The guiding handle of a timber lifter has two arms, each held between a pair of these side plates. The plates let the arm swing, clamp it at any angle and stop it at the ends. The datum is the arm's pivot axis.

- The arm is 30 mm wide; the plates stand 30.7 mm apart.
- The pivot is a 10 mm shoulder screw.
- An M10 clamp bolt with a 10 mm square neck travels with the arm, 67 mm from the pivot, and squeezes the pair with 6.5 kN.
- Travel is 75° up and 75° down from level.
- Both plates are fixed to an upright strip, 6.35 mm thick and 156 mm high, whose front face is 31.65 mm behind the pivot. A post stands directly behind the strip.
- An operator pushes with 200 N, 793 mm from the pivot.
- 480 a year.

To clamp, each plate must bend inward 0.35 mm. In 4.76 mm sheet that costs about 0.3 kN of the bolt's 6.5 kN with the arm level, and roughly 2 kN at the ends of the travel, where the bolt is nearer the strip. Most of it still grips the arm.

The shape is a disc of 90 mm radius with one side cut straight. An 11 mm slot follows the bolt's 67 mm radius and leaves 17.5 mm of metal outside it. The slot runs 2.5° past each end of the travel, because the bolt's square neck meets the round end early. The slot's ends are therefore the stops: 200 N at the handle presses 2.4 kN on them, if need be on one plate alone.

The straight edge lies 34.8 mm behind the pivot, halfway through the strip's thickness. That leaves a corner for the weld and keeps the plate clear of the post. S355 sheet is laser-cut, holes and slot included.

CAD program (FreeCAD, mm):

```python
"""Quadrant."""

import math

import FreeCAD as App
import Part
from FreeCAD import Vector

T_THIN = 4.76
T_MID = 6.35
CLEAR = {3: 3.4, 4: 4.5, 6: 6.6, 8: 9, 10: 11}  # ISO 273 clearance holes
POST = 40
PIVOT_X = 58
HANDLE_UP, HANDLE_DOWN = 75, 75  # degrees from level; fully raised, the handle's cross bar passes 45 mm clear of the hoist that carries the lifter
QUADRANT_R, SLOT_R, SLOT_OVERRUN = 90, 67, 2.5
PIVOT_D = 10


def polar(radius, angle):
    a = math.radians(angle)
    return Vector(radius * math.cos(a), radius * math.sin(a), 0)


first, sweep_angle = -HANDLE_DOWN - SLOT_OVERRUN, HANDLE_DOWN + HANDLE_UP + 2 * SLOT_OVERRUN
last = first + sweep_angle
middle = first + sweep_angle / 2

# disc with a flat on the post side
flat_x = POST / 2 + T_MID / 2 - PIVOT_X
flat_y = math.sqrt(QUADRANT_R**2 - flat_x**2)
low, high = Vector(flat_x, -flat_y, 0), Vector(flat_x, flat_y, 0)
outline = Part.Wire([
    Part.Arc(low, Vector(QUADRANT_R, 0, 0), high).toShape(),
    Part.LineSegment(high, low).toShape(),
])
plate = Part.Face(outline).extrude(Vector(0, 0, T_THIN))

# arc slot with round ends
half = CLEAR[10] / 2
inner, outer = SLOT_R - half, SLOT_R + half
track = Part.Wire([
    Part.Arc(polar(outer, first), polar(outer, middle), polar(outer, last)).toShape(),
    Part.Arc(polar(outer, last), polar(SLOT_R, last) + polar(half, last + 90), polar(inner, last)).toShape(),
    Part.Arc(polar(inner, last), polar(inner, middle), polar(inner, first)).toShape(),
    Part.Arc(polar(inner, first), polar(SLOT_R, first) + polar(half, first - 90), polar(outer, first)).toShape(),
])
slot = Part.Face(track).extrude(Vector(0, 0, T_THIN))

pivot = Part.makeCylinder(PIVOT_D / 2 + 0.15, T_THIN)

result = plate.cut(slot).cut(pivot)
Part.show(result)
```
